A knife gate valve for sewage has a flat steel blade that slides through a packed box on top of the body. This part lies under the packing, one on each side of the blade. It holds the packing up and keeps the blade central.

- Blade: 98 × 7 mm, edges rounded to 1.5 mm, centred in the box. It slides 110 mm, 20 times a day for ten years, without oil.
- Box: 110 × 19 mm with 7.5 mm corners, less 0.12 mm of epoxy on each wall.
- Box floor: the blade passes through a slot of 102 × 11 mm.
- Packing: soft braid, starting 11 mm above the floor. It presses down with 2.2 MPa, or 1.5 kN on each part.
- Medium: water with sand, up to 60 °C.
- Assembly: from above, before the blade.
- Quantity: 3,000 a year, two per valve.

The floor slot leaves 2 mm open beside each face of the blade, and soft braid under 2.2 MPa would be squeezed down into it. The guide narrows that gap to 0.15 mm.

It has to slide dry on steel in sandy water, so I use PTFE-filled phenolic bearing laminate. The outline is the same over the full 11 mm height, so it is milled from strip and needs no mould.

The strip is 5.7 mm thick. It overhangs the slot by 1.85 mm and rests on the floor outside it. That bearing area is about 450 mm², so 1.5 kN gives 3.3 MPa.

The ends hook round the blade's edges, because the packing needs a floor there too. Each hook stops 0.25 mm short of the blade's mid-plane. The 0.5 mm between two guides is more than their combined 0.3 mm play on the blade, so they never meet and hold each other off it. Outside, 0.05 mm of clearance to the coated walls lets the box locate the guide.

The model, in FreeCAD:

```python
"""Blade guide. One of two strips under the packing; its ends hook round the blade's edges."""

import FreeCAD as App
import Part
from FreeCAD import Vector

COAT = 0.12  # epoxy on each wall of the box; the guide's outside allows for it
BLADE_W = 98
BLADE_T = 7
EDGE_R = 1.5
PACKING = 6
GUIDE_H = 11
GUIDE_PLAY = 0.15


def round_blade(outside, inside):
    """The band between two outlines that stand off the blade's section."""
    blocks = []
    for gap in (outside, inside):
        width = BLADE_W + 2 * gap
        depth = BLADE_T + 2 * gap
        block = Part.makeBox(width, depth, GUIDE_H, Vector(-width / 2, -depth / 2, 0))
        uprights = [e for e in block.Edges if e.BoundBox.ZLength > GUIDE_H / 2]
        blocks.append(block.makeFillet(EDGE_R + gap, uprights))
    return blocks[0].cut(blocks[1])


depth = 2 * BLADE_T + PACKING
guide = round_blade(PACKING - COAT - 0.05, GUIDE_PLAY)
guide = guide.cut(Part.makeBox(2 * BLADE_W, depth, GUIDE_H, Vector(-BLADE_W, 0.25 - depth, 0)))

result = guide
Part.show(result)
```
